- Closes the outboard side of a wheel gearcase that is also a swinging arm, and carries the outer ends of its shafts.
- Positions are (ahead of the axle, above the floor); depths are outboard from the robot's middle, in mm.
- The case ends at 92. Its outline is a belt round circles of radius 23 at the axle (0, 35), 8 at the pivot (70, 35), 16 at (58.4, 64.7) and 19.8 at (40.3, 55.5). A 1.5 high lip stands 1.4 inside it, cut away 9.6 wide round the screws and 14.6 round the pivot.
- Case screw holes: (−19, 54), (24, 71), (44, 29), (68, 49), for 2.9 × 13 tapping screws with 5.5 heads.
- Axle bush: 10 body, 14 × 2 flange, flange seat at 102; 56 N.
- Two 3 mm gear pins end at 102.5, at (40.3, 55.5) and (21.2, 45.8). Their pinions end at 92 and 100. Up to 65 N at a pin's outer end.
- The largest gear ends at 99.5; the wheel's rim starts at 104.5.
- 6 mm pivot pin; the housing's outer wall is at 128.5.
- Dusty floor, greased gears. 15 a year.

Shaft positions matter most here, and as printed the seats would not hold the gear centres. A reamer alone would not mend that, since it follows the printed hole. So the cover is powder-printed in PA12 with its bush seat at 9.4 mm and its pin bores at 2.4; all three are then milled out on their true centres in one clamping, and reamed to size. The program draws the finished sizes, so these bores must be made smaller in the print file.

The wall is 2.5 mm, with its inside at 100.5, which leaves 1 mm beside the largest gear. The rim is recessed to overlap the case's lip, a lapped joint against dust.

The bush sits in a 19 mm boss that runs out to 106, so its whole 4 mm body is supported. Each pin bore is 3.03 mm and ends in a shoulder at 102.8, which traps the pin with 0.3 mm of play. The shorter bore holds 1.9 mm of pin behind its lead-in: 65 N / (3 × 1.9) = 11 MPa. Small caps over the pins reach 104 and stay clear of the wheel.

A 12 mm sleeve continues the pivot to 128.2. It keeps the arm from sliding outboard in its housing. The screw heads are sunk to 3 mm above the split.

CAD program (CadQuery, mm):

```python
"""Right gear cover."""

import math
import cadquery as cq

WALL = 2.5
SLIDE_PLAY = 0.3
WHEEL_D = 70
MODULE = 0.5
STAGES = (18, 63), (18, 68), (20, 75)  # teeth of pinion and wheel, from the motor on
TRAIN_SLOPE = 27
PINION_X = (81, 86.5), (85.5, 92), (91.5, 100)  # faces of the three pinions' teeth, from the motor on
PIN_D, PIN_X, PIN_PLAY = 3, (78.5, 102.5), 0.03  # the lay pinions turn on these pins; pins and teeth run in a plastic-safe synthetic grease, NLGI 2
BUSH_X, END_FLOAT = (83.5, 102), 0.3  # seats of the two bushes' flanges
CASE_X = (77, 103)
CASE_SPLIT = 92
CASE_SCREWS = (-19, 54), (24, 71), (44, 29), (68, 49)
ARM_L = 70
PIVOT_HOLE = 6.3
HOUSING_X = (75.5, 128.5)
CLEAR_M3 = 3.4
BUSH_D, BUSH_L, BUSH_FLANGE_D, BUSH_FLANGE = 10, 6, 14, 2


def on_train(distance):
    return distance * math.cos(math.radians(TRAIN_SLOPE)), WHEEL_D / 2 + distance * math.sin(math.radians(TRAIN_SLOPE))


CENTRES = [MODULE * (pinion + wheel) / 2 for pinion, wheel in STAGES]
MOTOR, LAY_1, LAY_2, AXLE = (on_train(sum(CENTRES[k:])) for k in range(4))
PIVOT = ARM_L, WHEEL_D / 2


def rods(d, z0, z1, places):
    return cq.Workplane("XY", origin=(0, 0, z0)).pushPoints(places).circle(d / 2).extrude(z1 - z0)


def lead_in(d, z, way, place, size=0.5):
    """Cutter that chamfers the mouth at z of a hole that runs up (way 1) or down (-1) from there."""
    return cq.Workplane(
        obj=cq.Solid.makeCone(d / 2 + size, d / 2, size, cq.Vector(*place, z), cq.Vector(0, 0, way))
    )


def case_outline(inset, z):
    """The gearcase's side: a belt round the output wheel, the first lay wheel, the motor and the pivot."""
    circles = [(centre, radius - inset) for centre, radius in ((AXLE, 23), (PIVOT, 8), (MOTOR, 16), (LAY_1, 19.8))]
    corners = []
    for (a, ra), (b, rb) in zip(circles, circles[1:] + circles[:1]):
        out = math.atan2(b[1] - a[1], b[0] - a[0]) - math.acos((ra - rb) / math.dist(a, b))
        corners += [(x + r * math.cos(out), y + r * math.sin(out)) for (x, y), r in ((a, ra), (b, rb))]
    side = cq.Workplane("XY", origin=(0, 0, z)).moveTo(*corners[0])
    for k in range(len(circles)):
        side = side.lineTo(*corners[2 * k + 1]).tangentArcPoint(corners[(2 * k + 2) % len(corners)], relative=False)
    return side.close()


face, inside = CASE_X[1], CASE_X[1] - WALL
cover = (
    case_outline(0, CASE_SPLIT).extrude(face - CASE_SPLIT)
    .cut(case_outline(WALL, CASE_SPLIT).extrude(inside - CASE_SPLIT))
    .cut(case_outline(1, CASE_SPLIT).extrude(2))
    .union(rods(9, CASE_SPLIT, face, CASE_SCREWS))
    .cut(rods(6.2, CASE_SPLIT + 3, face, CASE_SCREWS))
    .cut(rods(CLEAR_M3, CASE_SPLIT, face, CASE_SCREWS))
    .union(rods(14, CASE_SPLIT, face, [PIVOT]))
    .union(rods(12, face, HOUSING_X[1] - SLIDE_PLAY, [PIVOT]))
    .cut(rods(PIVOT_HOLE, CASE_SPLIT, HOUSING_X[1], [PIVOT]))
    .cut(lead_in(PIVOT_HOLE, HOUSING_X[1] - SLIDE_PLAY, -1, PIVOT))
    .union(rods(19, face, BUSH_X[1] + BUSH_L - BUSH_FLANGE, [AXLE]))
    .cut(rods(BUSH_FLANGE_D + 0.6, inside, BUSH_X[1], [AXLE]))
    .cut(rods(BUSH_D, inside, BUSH_X[1] + BUSH_L, [AXLE]))
    .cut(lead_in(BUSH_D, BUSH_X[1], 1, AXLE))
)
for centre, end in ((LAY_1, PINION_X[1][1]), (LAY_2, PINION_X[2][1])):
    cover = (
        cover.union(rods(8, end + END_FLOAT, face, [centre]))
        .union(rods(6, face, face + 1, [centre]))
        .cut(rods(PIN_D + PIN_PLAY, end, PIN_X[1] + END_FLOAT, [centre]))
        .cut(rods(PIN_D - 1, end, face + 1, [centre]))
        .cut(lead_in(PIN_D + PIN_PLAY, end + END_FLOAT, 1, centre, 0.3))
    )

result = cover
```
